Design the lockable cover for a service opening in a robot's curved back. Heights z are from the floor, y runs rearward from the middle, and x is across.

Seen from behind, the opening is 104 x 112 mm with 8 mm corners, centred at x = 0, z = 276. The panel round it lies 3.6 mm below the robot's outer surface, and your cover should bring that surface back. The raised side shells begin at x = ±65 beside the cover's top and lie farther out below.

It swings up by 141° on a 3 x 40 mm pin at y = 122, z = 346. A fixed knuckle takes the middle 20 mm of that pin. The lock is an M16 cam lock at y = 205, z = 244, facing 50° upward from the rear; its cam catches the opening's lower edge.

Indoor use, hand loads only, 60 a year.

Knuckles, lock seat and a doubly curved skin all belong to one small cover. Sintered PA12 makes them in a single piece with no tool, and it is then filled and sprayed to match the shells.

Seen from behind, the cover measures 116 x 124 mm, so it laps the panel by 6 mm all round and stays 7 mm from the side shells at its top. It is 3.5 mm thick: its face is flush with the robot's surface, and 0.1 mm remains over the panel.

Two 9 mm knuckles, each 9.6 wide, stand 0.4 mm clear of the fixed one. Their 3.3 mm holes turn freely on the pin. For the lock, a round seat 26 mm across and 7 deep is set square to the lock's axis, with a 16.3 mm hole. It gives the panel nut a flat face, which the curved skin wouldn't.

The part in FreeCAD (millimetres):

```python
"""Hatch."""

import math

import FreeCAD as App
import Part
from FreeCAD import Vector

FORMED_WALL = 3
SEAM = 0.4
BOND = 0.1
LAP_GAP = 0.6
PANEL_SUNK = FORMED_WALL + LAP_GAP
FAR = 700
SKIRT = (
    (50, 0, 258, -193, 291, -116, 6.5, 2.8, 0.42),
    (70, 0, 257, -193, 290, -115, 6.5, 2.8, 0.42),
    (130, 0, 243, -187, 283, -108, 5.6, 3.2, 0.53),
    (200, 0, 202, -164, 250, -86, 4.2, 3.3, 0.56),
    (260, 0, 152, -133, 186, -50, 3, 2.7, 0.36),
    (320, 0, 125, -113, 132, -16, 2.4, 2.3, 0.12),
    (370, 0, 117, -105, 110, -3, 2.2, 2.2, 0.02),
    (408, 0, 113, -102, 102, 0, 2.2, 2.2, 0),
    (422, 0, 111, -100, 100, 0, 2.2, 2.2, 0),
)
HATCH_W = 104
HATCH_H = 112
HATCH_Z = 276
HATCH_LAP = 6
HINGE_Y, HINGE_Z, KNUCKLE_D, KNUCKLE_W, HINGE_PIN = 122, 346, 9, 20, (3, 40)
LOCK_Y, LOCK_Z, LOCK_SLOPE, LOCK_D, LOCK_SEAT = 205, 244, 50, 16, 7
LOCK_POINT = Vector(0, LOCK_Y, LOCK_Z)
LOCK_AXIS = Vector(0, math.cos(math.radians(LOCK_SLOPE)), math.sin(math.radians(LOCK_SLOPE)))


def running(steps):
    """The running totals of the steps, from 0."""
    run = [0]
    for step in steps:
        run.append(run[-1] + step)
    return run


def span_at(run, s):
    """The index of the last running total that is not beyond s."""
    return sum(r <= s for r in run) - 1


def row_at(rows, share):
    """The row at a share of the way up the outline, on a curve through the rows that never overshoots them."""
    steps = [math.hypot(b[0] - a[0], max(abs(v - u) for u, v in zip(a[2:4], b[2:4]))) for a, b in zip(rows, rows[1:])]
    rates = [[(v - u) / h for u, v in zip(a, b)] for a, b, h in zip(rows, rows[1:], steps)]
    slopes = [rates[0], *([2 * p * q / (p + q) if p * q > 0 else 0 for p, q in zip(a, b)] for a, b in zip(rates, rates[1:])), rates[-1]]
    run = running(steps)
    k = min(max(span_at(run, share * run[-1]), 0), len(steps) - 1)
    h, t = steps[k], (share * run[-1] - run[k]) / steps[k]
    return [(1 + 2 * t) * (1 - t) ** 2 * a + t * (1 - t) ** 2 * h * p + t * t * (3 - 2 * t) * b + t * t * (t - 1) * h * q for a, b, p, q in zip(rows[k], rows[k + 1], slopes[k], slopes[k + 1])]


def ring(row, count=16):
    """Evenly spaced points round a row, count to a side."""
    z, x, half, front, back, mid, n_front, n_back, taper = row
    fine = []
    for k in range(401):
        turn = -math.pi / 2 * math.cos(k * math.pi / 400)
        v, rear = math.sin(turn), turn > 0
        width = abs(math.cos(turn)) ** (2 / (n_back if rear else n_front)) * (1 - rear * taper * (math.hypot(v, 0.2) - 0.2))
        fine.append(complex(half * width, mid + v * (back - mid if rear else mid - front)))
    run = running(abs(b - a) for a, b in zip(fine, fine[1:]))
    side = []
    for k in range(count):
        s = run[-1] * (k + 0.5) / count
        i = span_at(run, s)
        side.append(fine[i] + (fine[i + 1] - fine[i]) * (s - run[i]) / (run[i + 1] - run[i]))
    return [Vector(x - p.real, p.imag, z) for p in side[::-1]] + [Vector(x + p.real, p.imag, z) for p in side]


def hoop(points):
    curve = Part.BSplineCurve()
    curve.interpolate(Points=points, PeriodicFlag=True, Parameters=[float(k) for k in range(len(points) + 1)])
    return Part.Wire([curve.toShape()])


def skin(rows, depth=0, count=22, levels=26):
    """The solid that lies depth under the outside of a body."""
    hoops = []
    for k in range(levels + 1):
        below, here, above = (ring(row_at(rows, (k + step) / levels), count) for step in (-0.3, 0, 0.3))
        normals = [(here[(i + 1) % len(here)] - here[i - 1]).cross(above[i] - below[i]).normalize() for i in range(len(here))]
        if k in (0, levels):
            normals = [Vector(n.x, n.y, 0) * (1 / (1 - n.z**2)) for n in normals]
        hoops.append(hoop([p - n * depth for p, n in zip(here, normals)]))
    return Part.makeLoft(hoops, True, False, False, 8)


def knuckle(x, width):
    """A slot-shaped knuckle that runs from x along the hinge."""
    middle, reach = Vector(x, HINGE_Y + 1, HINGE_Z - 7), Vector(0, -1, 7)
    top, low = middle + reach, middle - reach
    along = Vector(reach).normalize() * (KNUCKLE_D / 2)
    side = along.cross(Vector(1, 0, 0))
    outline = [
        Part.Arc(top + side, top + along, top - side),
        Part.LineSegment(top - side, low - side),
        Part.Arc(low - side, low - along, low + side),
        Part.LineSegment(low + side, top + side),
    ]
    return Part.Face(Part.Wire([c.toShape() for c in outline])).extrude(Vector(width, 0, 0))


width, height = HATCH_W + 2 * HATCH_LAP, HATCH_H + 2 * HATCH_LAP
hatch = Part.makeBox(width, FAR, height, Vector(-width / 2, 0, HATCH_Z - height / 2))
hatch = hatch.makeFillet(12, [e for e in hatch.Edges if e.BoundBox.YLength > FAR - 1])
hatch = hatch.common(skin(SKIRT))

# Knuckles
knuckle_length = (HINGE_PIN[1] - KNUCKLE_W) / 2 - SEAM
hatch = hatch.fuse([knuckle(x, knuckle_length) for x in (KNUCKLE_W / 2 + SEAM, -HINGE_PIN[1] / 2)])
hatch = hatch.cut(skin(SKIRT, PANEL_SUNK - BOND))
hatch = hatch.cut(Part.makeCylinder(HINGE_PIN[0] / 2 + 0.15, HINGE_PIN[1] + 20, Vector(-HINGE_PIN[1] / 2 - 10, HINGE_Y, HINGE_Z), Vector(1, 0, 0)))

# Seat of the lock
hatch = hatch.fuse(Part.makeCylinder(LOCK_D / 2 + 5, LOCK_SEAT, LOCK_POINT - LOCK_AXIS * LOCK_SEAT, LOCK_AXIS))
hatch = hatch.cut(Part.makeCylinder(LOCK_D / 2 + 0.15, 100, LOCK_POINT - LOCK_AXIS * 50, LOCK_AXIS))

result = hatch
Part.show(result)
```
